Along each upper edge of a sweeper robot's frame runs a rail that joins three 30 mm square posts and bears one end of the lidar's support. Measured from the rail's front end, the posts are centred at 15, 545 and 743 mm, and a 12 mm threaded boss for the support's vertical screw crosses the rail at 363 mm, in the middle of its width. If someone pushes the lidar fore or aft, the support twists the rail at that point with 40 N m about the robot's cross axis; 400 rails a year are welded in and kept under a body panel.

The posts are 30 mm square, so a rail of the same width sits flush on them and can be welded round. I take 30 × 30 × 3 mm tube in S235, 758 mm long, which ends level with the outer faces of the first and last posts.

The screw lies 348 mm behind the first post in a span of 530 mm. The 40 N m couple therefore bends the rail with 40 × 348 / 530 = 26 N m at most. The tube, with its rounded corners, keeps about 1,600 mm³ of section modulus beside the hole, so the stress is only 16 MPa. A lighter tube would carry it, but this one gives sound welds and matches the posts.

The single 12 mm hole goes through the top and bottom walls, so the boss is held at both and the screw cannot crush the tube.

CAD program (CadQuery, mm):

```python
"""Top rail."""

import cadquery as cq

LIDAR_X = -242
POST = 30
POST_WALL = 3
BOSS_D = 12
POST_XS = (-590, -60, 138)


def tube(w, h, wall, length):
    """Rectangular tube along x from 0."""
    outer = cq.Workplane("YZ").rect(w, h).extrude(length).edges("|X").fillet(wall + 1)
    inner = cq.Workplane("YZ").rect(w - 2 * wall, h - 2 * wall).extrude(length).edges("|X").fillet(1)
    return outer.cut(inner)


def light_tube(length):
    return tube(POST, POST, POST_WALL, length)


start = POST_XS[0] - POST / 2

hole = cq.Workplane("XY", origin=(LIDAR_X - start, 0, 0)).circle(BOSS_D / 2).extrude(POST, both=True)

result = light_tube(POST_XS[2] + POST / 2 - start).cut(hole)
```
